A servo motor's shaft carries its magnet rotor and drives the machine directly, at up to 5,000 rpm with 11.1 N m peak; 10,000 are made a year. Positions run rearwards from the mounting face. The output end is 16 k6 from −40 to 0, for a 5 × 5 × 25 mm key flush with the end, with an M5 thread in it. A 17 mm bearing sits at 10 to 24, with a 17 mm lip seal possible in front of it, and a 15 mm bearing at 127 to 138. The front one locates the shaft lengthwise. Rotor cores with a 20 mm bore fill 37 to 113 and are driven by a 6 × 6 × 70 mm key; a 3 mm balance ring with a 19.91 mm bore is pressed on at each end of them. At the rear, an encoder has a 9.25 mm, 1 in 10 taper and an M4 draw screw. A side load of 490 N acts at −20.

The worst bending is at the front bearing: 490 N × 37 mm on a 17 mm section gives 38 MPa. Plain C45 carries that, even with a sharp shoulder.

A 23 mm collar, from 24 to 34 mm, is the largest diameter. Everything else steps down from it, so the front bearing goes on from one side, and cores, rings and rear bearing from the other. The core seat is 19.97 mm, so the cores slide on while the rings press. A groove at 138 mm takes a circlip behind the rear bearing.

The shaft is turned and hardened where the lip seal runs, then its seats are ground between centres. The front seat is 17.007 to 17.015 mm, since this grip alone holds the shaft against a push on its end.

At 5,000 rpm the seal's lip runs at 4.5 m/s and would wear a groove in soft C45. The 17 mm seat is therefore induction-hardened to at least 55 HRC from 1 to 9 mm, ahead of grinding. This hard band lies clear of both keyways, so they are still milled in soft steel.

Both keyways face the same way and are milled in one set-up. The rear end has the taper bored in, with the M4 thread at its bottom.

The part in build123d (millimetres):

```python
"""Shaft."""

from math import radians, tan
from build123d import *

LEAD, EDGE = 0.5, 0.3  # lead-in chamfer, broken edge
SHAFT_D, SHAFT_L, END_CHAMFER = 16, 40, 0.9
KEY_L = 25
KEY_DEPTH = 3
KEYWAY_W = 4.97
END_THREAD, END_TAPPED, END_DRILLED, END_SINK = 5, 12.5, 16, 6.2
FRONT_BEARING, FRONT_BEARING_Z = (17, 47, 14), 10  # 6303: bore, outside, width; the optional shaft seal goes in front of it
SHAFT_SHOULDER = FRONT_BEARING_Z + FRONT_BEARING[2]
REAR_BEARING = (15, 35, 11)
REAR_BEARING_Z = 127
STACK_Z = 37
STACK_L = 76
SLEEVE_BORE = 20
CORE_PLAY = 0.03
CORE_SEAT = SLEEVE_BORE - CORE_PLAY
CORE_KEY_L = 70
CORE_KEY_DEPTH = 3.5
CORE_KEYWAY_W = 5.97
SEAT_FIT = 0.01
RING_T = 3
COLLAR_D, REAR_STEP_D, SHAFT_END = 23, 19.5, 141.5
SHAFT_GROOVE = 14.3
SHAFT_SLOT = 1.1
CONE_D, CONE_L, CONE_TAPER, CONE_SINK = 9.25, 11, 0.1, 10.2
CONE_THREAD, CONE_TAPPED, CONE_DRILLED = 4, 21.5, 25
OUTPUT_FIT = 0.006


def outline(corners):
    """A face through corners (x, y), or (x, y, radius) where they are rounded."""
    with BuildSketch() as flat:
        Polygon(*[corner[:2] for corner in corners], align=None)
        for x, y, *radius in corners:
            if radius:
                fillet(flat.vertices().sort_by_distance((x, y, 0))[0], radius[0])
    return flat.sketch


def section(corners):
    """Half the section of a round piece, through (radius, z)."""
    return Plane.XZ * outline(corners)


def tapped_hole(thread, pitch, tapped, drilled):
    """A blind tapped hole from z = 0 down, with the drill's point."""
    core = (thread - pitch) / 2
    with BuildPart() as hole:
        revolve(section([(0, 0), (thread / 2, 0), (thread / 2, -tapped), (core, -tapped), (core, -drilled), (0, -drilled - core * tan(radians(20)))]), Axis.Z)
    return hole.part


CORE_FROM, CORE_TO = STACK_Z - RING_T, STACK_Z + STACK_L + RING_T
STACK_MIDDLE, CORE_KEY_FLOOR, CORE_KEYWAY_L = STACK_Z + STACK_L / 2, SLEEVE_BORE / 2 - CORE_KEY_DEPTH, CORE_KEY_L + 0.3
SEAT_END = CORE_TO + 1.5  # room for the sleeves' scatter in length
CLIP_Z = REAR_BEARING_Z + REAR_BEARING[2]
# The front seat is induction-hardened to at least 55 HRC from z = 1 to 9, where the optional seal's lip runs
SHAFT_SEATS = {"output": (SHAFT_D + OUTPUT_FIT, -SHAFT_L, 0), "front bearing": (FRONT_BEARING[0] + SEAT_FIT, 0, SHAFT_SHOULDER),
               "core": (CORE_SEAT, CORE_FROM, SEAT_END + 1), "rear bearing": (REAR_BEARING[0] + SEAT_FIT, REAR_BEARING_Z, SHAFT_END)}


def shaft_profile(stock=0.0):
    """The shaft's outside from front to rear, with grinding stock on its seats."""
    output, front, core, rear = [d / 2 for d, _, _ in SHAFT_SEATS.values()]
    collar, step = COLLAR_D / 2, REAR_STEP_D / 2
    return [(output - END_CHAMFER, -SHAFT_L), (output + stock, END_CHAMFER + stock - SHAFT_L), (output + stock, 0), (front + stock, LEAD),
            (front + stock, SHAFT_SHOULDER), (collar - EDGE, SHAFT_SHOULDER), (collar, SHAFT_SHOULDER + EDGE),
            (collar, CORE_FROM - EDGE), (collar - EDGE, CORE_FROM), (core + stock, CORE_FROM), (core + stock, SEAT_END - stock / (core - step)), (step, SEAT_END + 1),
            (step, REAR_BEARING_Z - EDGE), (step - EDGE, REAR_BEARING_Z), (rear + stock, REAR_BEARING_Z), (rear + stock, SHAFT_END - LEAD - stock), (rear - LEAD, SHAFT_END)]


cone = (CONE_D - CONE_L * CONE_TAPER) / 2
with BuildPart() as shaft:
    revolve(section([(0, -SHAFT_L), *shaft_profile(), (0, SHAFT_END)]), Axis.Z)
    # circlip groove, encoder cone and its draw thread
    revolve(section([(SHAFT_GROOVE / 2, CLIP_Z), (CORE_SEAT / 2, CLIP_Z), (CORE_SEAT / 2, CLIP_Z + SHAFT_SLOT), (SHAFT_GROOVE / 2, CLIP_Z + SHAFT_SLOT)]), Axis.Z, mode=Mode.SUBTRACT)
    with Locations((0, 0, SHAFT_END)):
        Cone(cone, CONE_D / 2, CONE_L, align=(Align.CENTER, Align.CENTER, Align.MAX), mode=Mode.SUBTRACT)
        Cone(0, CONE_SINK / 2, CONE_SINK / 2 / tan(radians(30)), align=(Align.CENTER, Align.CENTER, Align.MAX), mode=Mode.SUBTRACT)
        add(tapped_hole(CONE_THREAD, 0.7, CONE_TAPPED, CONE_DRILLED), mode=Mode.SUBTRACT)
    with Locations(Location((0, 0, -SHAFT_L), (180, 0, 0))):  # tapped hole, with a 60 degree mouth for the grinding centre
        add(tapped_hole(END_THREAD, 0.8, END_TAPPED, END_DRILLED), mode=Mode.SUBTRACT)
        Cone(0, END_SINK / 2, END_SINK / 2 / tan(radians(30)), align=(Align.CENTER, Align.CENTER, Align.MAX), mode=Mode.SUBTRACT)
    with BuildSketch(Plane.YZ.offset(SHAFT_D / 2 - KEY_DEPTH)):
        with Locations((0, -SHAFT_L)):
            SlotCenterToCenter(2 * KEY_L, KEYWAY_W, rotation=90)
    extrude(amount=KEY_DEPTH + 1, mode=Mode.SUBTRACT)
    with BuildSketch(Plane.YZ.offset(CORE_KEY_FLOOR)):
        with Locations((0, STACK_MIDDLE)):
            SlotOverall(CORE_KEYWAY_L, CORE_KEYWAY_W, rotation=90)
    extrude(amount=CORE_KEY_DEPTH + 1, mode=Mode.SUBTRACT)

result = shaft.part
```
